Two short members in each seat row of a shuttle bridge the 310 mm between a front and a rear cross beam, both 25 mm high with level tops, and hold down the plywood seat base that rests on them. The base takes wood screws from below at 50 and 240 mm behind the front beam's rear face. One member may carry half of a three-person row over a bump, 3.4 kN spread along its length; 600 a year are needed.

Spread over 310 mm, 3.4 kN makes 3.4 x 310 / 8 = 132 Nm. A 25 x 25 x 2.5 mm tube of S355 sees about 93 MPa at the middle, where it has no holes.

The 25 mm height keeps the top level with both beams, so the plywood lies on one plane. The tube is sawn square to 310 mm and welded between the beams.

At 50 and 240 mm, 5.5 mm holes go through the lower and upper walls. A 4.8 mm screw then passes right through the tube and clamps the wood with its head underneath, where a fitter can reach it to change a cushion once the seat box is off. The holes stay away from midspan, where bending is greatest.

The model, in OpenSCAD:

```openscad
// Seat runner. z runs rearward from the front beam's rear face, and y points down.

$fn = 96;

SCREW_HOLE = 5.5;
LIGHT = [25, 25, 2.5];
RISER = [120, 480];
RUNNER_SCREWS = [50, 240];
eps = 0.1;

RISER_L = RISER[1] - RISER[0];
length = RISER_L - 2 * LIGHT[0];

w = LIGHT[0];
h = LIGHT[1];
wall = LIGHT[2];

module rounded_rectangle(w, h, r) {
    offset(r = r)
        square([w - 2 * r, h - 2 * r], center = true);
}

// Holes at stations along the tube, through both walls that face y.
module screw_holes(stations, d) {
    for (station = stations)
        translate([0, 0, station])
            rotate([90, 0, 0])
                cylinder(h = h + 2 * eps, d = d, center = true);
}

difference() {
    linear_extrude(height = length)
        difference() {
            rounded_rectangle(w, h, 1.5 * wall);
            rounded_rectangle(w - 2 * wall, h - 2 * wall, 0.5 * wall);
        }
    screw_holes(RUNNER_SCREWS, SCREW_HOLE);
}
```
